- The gripping end of a bent robot finger; two fingers close on a drinks can.
- Datum: the knee, where the tip is screwed to the finger at an angle that the user sets, normally 28° inward.
- Finger at the knee: 8 mm wide along the knee's axis, with a round end of 8 mm. Half of its width is cut away over a 9 mm circle, and the remaining half has an M3 thread.
- Over the free end goes a bought rubber cap for flat bar 8 x 4 mm, 15 mm deep.
- The jaw pushes with 34 N, 45 at most.
- Indoors, now and then wet.
- 600 a year, two on each robot.

The rubber cap sets the section: a bar 4 mm thick and 8 wide. The length follows from the knee outward. The finger's cut reaches 4.5 mm, then 1.5 mm stays free, then come 15 mm of cap, which makes 21 mm from knee to end.

At the knee the tip ends in an 8 mm round. Half of its width is milled away, so tip and finger lie in one plane and the tip can swing. A plain 3.4 mm hole lets one M3 screw clamp the two faces together. Friction alone holds the angle, so this should be tried at 45 N.

The weakest place is where the bar runs into the cut, 4 x 4 mm. There 45 N x 18 mm / 10.7 mm³ gives 76 MPa, far below what 7075-T6 bears.

The outline is laser-cut from 8 mm plate, then the knee is halved and drilled. Anodising protects it.

The part in CadQuery (millimetres):

```python
"""Finger tip. Its end lies at the origin, its knee toward -y."""

import cadquery as cq

CLEARANCE = {3: 3.4, 4: 4.5, 5: 5.5, 6: 6.6, 8: 9, 10: 11}
FINGER_W = 8
FINGER_T = 4
FINGER_TIP = 21
KNEE_D, KNEE_LAP = 8, 9  # finger and tip are halved into each other, and a screw clamps the tip at its angle

knee = cq.Workplane("XY", origin=(0, -FINGER_TIP, 0))

result = (
    cq.Workplane("XY")
    .center(0, -FINGER_TIP / 2)
    .rect(FINGER_T, FINGER_TIP)
    .extrude(FINGER_W)
    .union(knee.circle(KNEE_D / 2).extrude(FINGER_W))
    .cut(knee.circle(KNEE_LAP / 2).extrude(FINGER_W / 2))
    .cut(knee.circle(CLEARANCE[3] / 2).extrude(FINGER_W))
)
```
